- Closes the belt compartment on one side of a robot's upper arm.
- Datum: the elbow joint's axis on the outer face of a 0.8 mm gasket; x right, y up, seen from outside.
- The arm's rim, as circles (x, y, radius) joined by tangents: (0, 0, 61), (−151, −75, 100 hollow), (−8, −216, 41), (26, −222, 35).
- Six M4 threads: (−56.5, −2), (−6, 56.2), (56.1, 7), (56.5, −149), (12, −252.5), (−44.7, −202).
- Pulley at (0, 0): 42 mm across, 18.7 mm high, with a spinning screw head to 20.7 mm.
- Motor pulley at (15.9, −201.9): 36 mm across, 18.7 mm high.
- Must keep out water jets and dust, take knocks, and come off on site.
- Quantity: 300 a year.

The cover has to seal along a curved rim 318 mm long and stay clear of two pulleys. A ribless sand-cast shell in A356 does both, with one machined face against the gasket.

The dome is 26 mm high with a 4 mm wall, so its roof is at 22 mm, 3.3 mm above the pulleys. Over the screw head that alone would leave 1.3 mm, little for a cast surface. A round boss on the joint's axis raises the gap to 4.8 mm. A matching boss stands over the motor pulley.

The sides rise almost straight from the rim before they curve over, which keeps width for the belt. At the six screws, posts inside the shell carry the clamping force to the rim. Their seats are 8 mm above it, in 10 mm scallops, where the M4 heads lie within the outline. At the lower left screw, (−44.7, −202), the side has leaned in 1.6 mm at that height. Alone it would leave only about 0.7 mm of metal outside the 4.5 mm hole, and the 7 mm head would overhang by about 0.6 mm. So a cast boss stands round that hole, from the rim up to the seat. It tapers from 8.8 mm across to 8.4 mm, which leaves 1.95 mm of metal outside the hole and carries the whole head.

The model, in FreeCAD:

```python
"""Arm belt cover."""

import math
import FreeCAD as App
import Part
from FreeCAD import Vector


def belt_drive(pitch, small, large, teeth, angle):
    """A toothed belt on two pulleys. The motor stands at `angle` from the driven axis, as far off as the belt's length allows."""
    r1, r2, span = large * pitch / math.tau, small * pitch / math.tau, teeth * pitch / 2
    for _ in range(20):
        lean = math.asin((r1 - r2) / span)
        span = (teeth * pitch - r1 * (math.pi + 2 * lean) - r2 * (math.pi - 2 * lean)) / (2 * math.cos(lean))
    return span * math.cos(math.radians(angle)), span * math.sin(math.radians(angle))


BELT_3 = belt_drive(5, 20, 24, 103, -85.5)
ARM_RIM = [(0, 0, 61), (-151, -75, -100), (-8, -216, 41), (26, -222, 35)]  # this and the next about J3
ARM_CROWN = [(5, 2, 46), (-512, -230, -500), (11, -228, 20), (28, -224, 25)]
HIGH, M, CLEAR, SEAT = 26, 4, 4.5, 8
SCREWS = [(-56, -2), (-6, 56), (56, 7), (56, -149), (12, -254), (-44, -202)]
BOSSES = [(0, 0, 16), (*BELT_3, 16)]
COVER_WALL = 4
BOSS_HIGH = 3.5


def tangents(circles, inset=0.0):
    """The arcs (start, middle, end) of an outline, anticlockwise, drawn `inset` inside itself."""
    normals, arcs = [], []
    for (x1, y1, r1), (x2, y2, r2) in zip(circles, circles[1:] + circles[:1]):
        normals.append(math.atan2(y2 - y1, x2 - x1) - math.acos((r1 - r2) / math.hypot(x2 - x1, y2 - y1)))
    for k, (x, y, r) in enumerate(circles):
        a, turn = normals[k - 1], (normals[k] - normals[k - 1]) % math.tau - math.tau * (r < 0)
        radius = max(r - inset, 1.5) if r > 0 else r - inset
        back = (radius - r + inset) / math.cos(turn / 2) if r > 0 else 0
        x, y = x - back * math.cos(a + turn / 2), y - back * math.sin(a + turn / 2)
        arcs.append([(x + radius * math.cos(t), y + radius * math.sin(t)) for t in (a, a + turn / 2, a + turn)])
    return arcs


def outline(circles, inset=0.0, z=0.0):
    arcs = [[Vector(x, y, z) for x, y in arc] for arc in tangents(circles, inset)]
    edges = []
    for (start, middle, end), following in zip(arcs, arcs[1:] + arcs[:1]):
        edges += [Part.Arc(start, middle, end).toShape(), Part.LineSegment(end, following[0]).toShape()]
    return Part.Wire(edges)


def curve(controls, count=7):
    """Even steps along a Bezier curve."""
    n = len(controls) - 1
    return [tuple(sum(math.comb(n, i) * t ** i * (1 - t) ** (n - i) * c[k] for i, c in enumerate(controls)) for k in range(len(controls[0])))
            for t in (s / (count - 1) for s in range(count))]


def on_rim(circles, inset, points):
    """Points moved onto the line that runs `inset` inside an outline."""
    rim = outline(circles, inset)
    nearest = [rim.distToShape(Part.Vertex(x, y, 0))[1][0][0] for x, y in points]
    return [(round(p.x, 1), round(p.y, 1)) for p in nearest]


def dome(wall=0.0, below=0.0):
    """From the rim's outline over to the crown's. With a wall: the room under it."""
    wires = []
    for high, blend, inset, drop in curve([(0, 0, 1, 0), (0.5, 0.045, 1, 0), (0.88, 0.1, 1.1, 0.9), (1, 1, 0.4, 1)], 8):
        circles = [tuple(a + (b - a) * blend for a, b in zip(p, q)) for p, q in zip(ARM_RIM, ARM_CROWN)]
        wires.append(outline(circles, inset * wall, high * HIGH - drop * wall - below * (1 - high)))
    return Part.makeLoft(wires, True, False, False, 8)


def button(x, y, r, low, top, edge):
    profile = [(0, low), (2 * r + 1, low), (2 * r, top - edge), (2 * r - 0.8 * edge, top - 0.3 * edge), (2 * r - 2.4 * edge, top), (0, top), (0, low)]
    face = Part.Face(Part.makePolygon([Vector(d / 2, 0, z) for d, z in profile]))
    return face.revolve(Vector(0, 0, 0), Vector(0, 0, 1), 360).translated(Vector(x, y, 0))


def cover_cuts(points):
    holes = [Part.makeCylinder(CLEAR / 2, SEAT + 1.7, Vector(x, y, -0.2)) for x, y in points]
    scallops = [Part.makeCylinder(M + 1, HIGH - SEAT + 0.2, Vector(x, y, SEAT)) for x, y in points]
    return holes + scallops


def cover_room(points):
    inner = HIGH - COVER_WALL
    room = dome(COVER_WALL, 0.5)
    for x, y in points:
        room = room.cut(Part.makeCone(2 * M, 2 * M + 1, HIGH + 1, Vector(x, y, -1)))
    for x, y, r in BOSSES:
        room = room.fuse(button(x, y, r - COVER_WALL, inner - 2, inner + BOSS_HIGH, 1.5))
    return room


def cover_skin(points):
    shell = dome()
    for x, y, r in BOSSES:
        shell = shell.fuse(button(x, y, r, HIGH - 3, HIGH + BOSS_HIGH, 2))
    # the side leans in too far under the lower left screw's head; the scallop cuts this boss level with the seat
    x, y = points[-1]
    shell = shell.fuse(Part.makeCone(8.8 / 2, 8.35 / 2, SEAT + 1, Vector(x, y, 0)))
    return shell.removeSplitter()


cover_screws = on_rim(ARM_RIM, M + 0.5, SCREWS)

part = cover_skin(cover_screws).cut(cover_room(cover_screws))
for cutter in cover_cuts(cover_screws):
    part = part.cut(cutter)

result = part
Part.show(result)
```
